A diaphragm pump needs 8,000 small check valves a year that open and shut 1,400 times a minute in acid and solvent vapour. Each lies in a round recess, 16.5 mm across and 2.3 mm high when closed, between two PTFE plates, and must also seal the joint between them with no more than 200 N of clamping. One face of the recess has a 5 mm port at its centre; the other has a pocket 11 mm across and 1 mm deep, with exit holes inside a 12 mm circle, and the shut valve sees up to 2 bar.

One moulding does both jobs: a thin flap in a thick rim. The compound is of FFKM grade at 75 Shore A, since common FKM swells in many solvents, and it is compression moulded.

The rim is 16 mm outside, 12 mm inside and 2.8 mm high. Closed to 2.3 mm it is squeezed 18%, for about 150 N, and the rubber has room to bulge inward.

The flap is 8 mm across, so it overlaps the port by 1.5 mm all round. At 0.8 mm thick, 2 bar over the port is 3.9 N, or 0.3 MPa of shear at the port's edge. A neck 3 mm wide is its hinge, and the rubber's own spring returns it. It can lift 2.3 − 0.8 + 1 = 2.5 mm before the pocket stops it.

The flap's sealing face is set 0.1 mm back from the rim's. That is its share of the squeeze, so it lies flat once clamped.

CAD program (FreeCAD, mm):

```python
"""Valve plate. A thin flap, whose sealing face lies on z = 0, in a thick rim that seals the joint of the plates."""

import FreeCAD as App
import Part
from FreeCAD import Vector

VALVE_D = 16
VALVE_BORE = 12
VALVE_T = 2.8
FLAP_D, FLAP_T, FLAP_NECK, FLAP_SET = 8, 0.8, 3, 0.1  # the flap is set back by its share of the rim's squeeze, so that it lies flat on its seat


def ring(bore, outside, height):
    return Part.makeCylinder(outside / 2, height).cut(Part.makeCylinder(bore / 2, height))


neck_length = VALVE_BORE / 2 + 1
neck = Part.makeBox(neck_length, FLAP_NECK, FLAP_T, Vector(-neck_length, -FLAP_NECK / 2, 0))
flap = Part.makeCylinder(FLAP_D / 2, FLAP_T).fuse(neck).removeSplitter()

# the upright edges where the neck meets the round flap
corners = [
    e for e in flap.Edges
    if e.BoundBox.ZLength > FLAP_T / 2 and -FLAP_D / 2 < e.CenterOfMass.x < 0
]
flap = flap.makeFillet(1, corners)

rim = ring(VALVE_BORE, VALVE_D, VALVE_T).translated(Vector(0, 0, -FLAP_SET))
valve = flap.fuse(rim).removeSplitter()

result = valve
Part.show(result)
```
